Between a gripper's cylinder and its head we need a part that closes the cylinder, guides the rod and holds three levers in place until they are pinned. Zero is the joint between cylinder and head, up positive. Below it the mouth is 45.8 mm wide and 6.6 deep, at up to 8 bar. The piston must stop with its rim at -4.4 and the floor of its 19 mm central well at -6.5; it lands with up to 1,272 N. Above, the head has an 18 mm bore and three slots, 6.1 wide to radius 25, at 90, 210 and 330°, all 9.5 high. An 11.94 mm rod passes through the centre. Each lever is 6 thick with a hub of radius 3.5, pivots at radius 13.5, height 6.2, and reaches in to the rod. Small springs stand on the part at radius 14.75, at 30, 150 and 270°. 1,500 a year.

One turned piece does all three jobs, with its bore, spigot and seal grooves cut in one chucking so that they run true. It is 6061-T6, hard anodised because the rod slides in it.

The spigot, 45.7 mm across and 4 high, carries a ring seal outside and one inside. Below it an 18 mm boss reaches to -6.5. It gives the rod 3.2 mm of bearing under its seal and stops the piston in its well. The landing face is about 108 mm², so 1,272 N presses with 12 MPa.

Above, a 17.9 mm collar, 9 high, guides the rod and centres the head. Three slots of 6.2 mm let the levers through to the rod.

Saddles 5.9 mm wide fit the head's slots. Each has a cradle with a 45° back that locates the hub and stands 0.15 mm clear once the lever is pinned. Their ends reach over the cylinder's rim, so the guide is held between the two housings without screws.

The part in CadQuery (millimetres):

```python
"""Rod guide."""

import cadquery as cq
from math import cos, radians, sin, sqrt, tan

LEAD_IN = 0.3  # chamfer at the mouth of a seat
ARMS = (90, 210, 330)
RECESSES = (30, 150, 270)
MOUTH_D = 45.8
ROD_GROOVE = (14.4, 2)
BARREL_GROOVE = (43.4, 2)
PILOT_D = 18  # centres the head on the rod guide's collar
PIVOT_R, PIVOT_Z = 13.5, 6.2
HUB_R = 3.5
ROD_BORE_D = 12
SPIGOT_D, SPIGOT_H, GUIDE_EDGE = MOUTH_D - 0.1, 4, 0.4
BOSS_D, BOSS_H = 18, 2.5  # the rod's bearing under its seal, and the piston's upper stop
COLLAR_D, COLLAR_H, COLLAR_SLOT_W, COLLAR_CORNER_R = PILOT_D - 0.1, 9, 6.2, 1  # the rod's bearing between the levers
SADDLE_FROM, SADDLE_TO, SADDLE_W, SADDLE_H, SADDLE_R = 12.2, 24.5, 5.9, 4, 2.5  # keyed in the head's lever slots
SADDLE_PLAY = 0.15  # a pinned lever's hub is clear of its cradle by so much
CRADLE_Z = PIVOT_Z - HUB_R - SADDLE_PLAY
CRADLE_X = PIVOT_R + (HUB_R + SADDLE_PLAY) * tan(radians(45 / 2))  # foot of the cradle's 45 degree back
EAR_PLAY = 0.05  # the saddles' ends reach over the barrel's rim


def polar(radius, angle, side=0):
    """The point at that radius along a direction, and that far to its left."""
    c, s = cos(radians(angle)), sin(radians(angle))
    return (radius * c - side * s, radius * s + side * c)


def collar_part():
    """The third of the collar that lies between two levers, toward +X."""
    reach = sqrt((COLLAR_D / 2) ** 2 - (COLLAR_SLOT_W / 2) ** 2)
    x, y = polar(reach, 60, -COLLAR_SLOT_W / 2)
    return (
        cq.Workplane("XY")
        .moveTo(COLLAR_SLOT_W / 2 / sin(radians(60)), 0)
        .lineTo(x, -y)
        .threePointArc((COLLAR_D / 2, 0), (x, y))
        .close()
        .extrude(COLLAR_H)
        .edges("|Z").edges(">X").fillet(COLLAR_CORNER_R)
        .faces(">Z").edges().chamfer(GUIDE_EDGE)
    )


def saddle_part():
    """A saddle toward +X, with a cradle for a lever's hub."""
    rise = SADDLE_H - CRADLE_Z
    cradle = (
        cq.Workplane("XZ", origin=(0, 0, CRADLE_Z))
        .polyline([(SADDLE_FROM - 1, 0), (CRADLE_X, 0), (CRADLE_X + rise, rise), (SADDLE_FROM - 1, rise)])
        .close()
        .extrude(SADDLE_W, both=True)
    )
    return (
        cq.Workplane("XY")
        .center((SADDLE_FROM + SADDLE_TO) / 2, 0)
        .rect(SADDLE_TO - SADDLE_FROM, SADDLE_W)
        .extrude(SADDLE_H)
        .edges("|Z").fillet(SADDLE_R)
        .cut(cradle)
    )


collar, saddle = collar_part(), saddle_part()
spigot = cq.Workplane("XY").circle(SPIGOT_D / 2).extrude(-SPIGOT_H).faces("<Z").edges().chamfer(GUIDE_EDGE)
boss = cq.Workplane("XY").circle(BOSS_D / 2).extrude(-SPIGOT_H - BOSS_H).faces("<Z").edges().chamfer(GUIDE_EDGE)
guide = spigot.union(boss)

# Collar in three parts, with the levers' slots between them
for angle in RECESSES:
    guide = guide.union(collar.rotate((0, 0, 0), (0, 0, 1), angle))

# Saddles, each with a cradle for a lever's hub and an ear over the barrel's rim
for angle in ARMS:
    guide = guide.union(saddle.rotate((0, 0, 0), (0, 0, 1), angle))
guide = guide.cut(cq.Workplane("XY").circle(SADDLE_TO + 1).circle(SPIGOT_D / 2).extrude(EAR_PLAY))

# Groove for the barrel's seal, rod bore with the rod's seal
guide = guide.cut(
    cq.Workplane("XY", origin=(0, 0, -SPIGOT_H / 2))
    .circle(MOUTH_D / 2)
    .circle(BARREL_GROOVE[0] / 2)
    .extrude(BARREL_GROOVE[1] / 2, both=True)
)
bore_r, groove_r = ROD_BORE_D / 2, ROD_GROOVE[0] / 2
bottom = -SPIGOT_H - BOSS_H
groove_from, groove_to = -SPIGOT_H / 2 - ROD_GROOVE[1] / 2, -SPIGOT_H / 2 + ROD_GROOVE[1] / 2
bore = (
    cq.Workplane("XZ")
    .polyline([
        (0, bottom),
        (bore_r + LEAD_IN, bottom),
        (bore_r, bottom + LEAD_IN),
        (bore_r, groove_from),
        (groove_r, groove_from),
        (groove_r, groove_to),
        (bore_r, groove_to),
        (bore_r, COLLAR_H - LEAD_IN),
        (bore_r + LEAD_IN, COLLAR_H),
        (0, COLLAR_H),
    ])
    .close()
    .revolve(360, (0, 0, 0), (0, 1, 0))
)

result = guide.cut(bore)
```
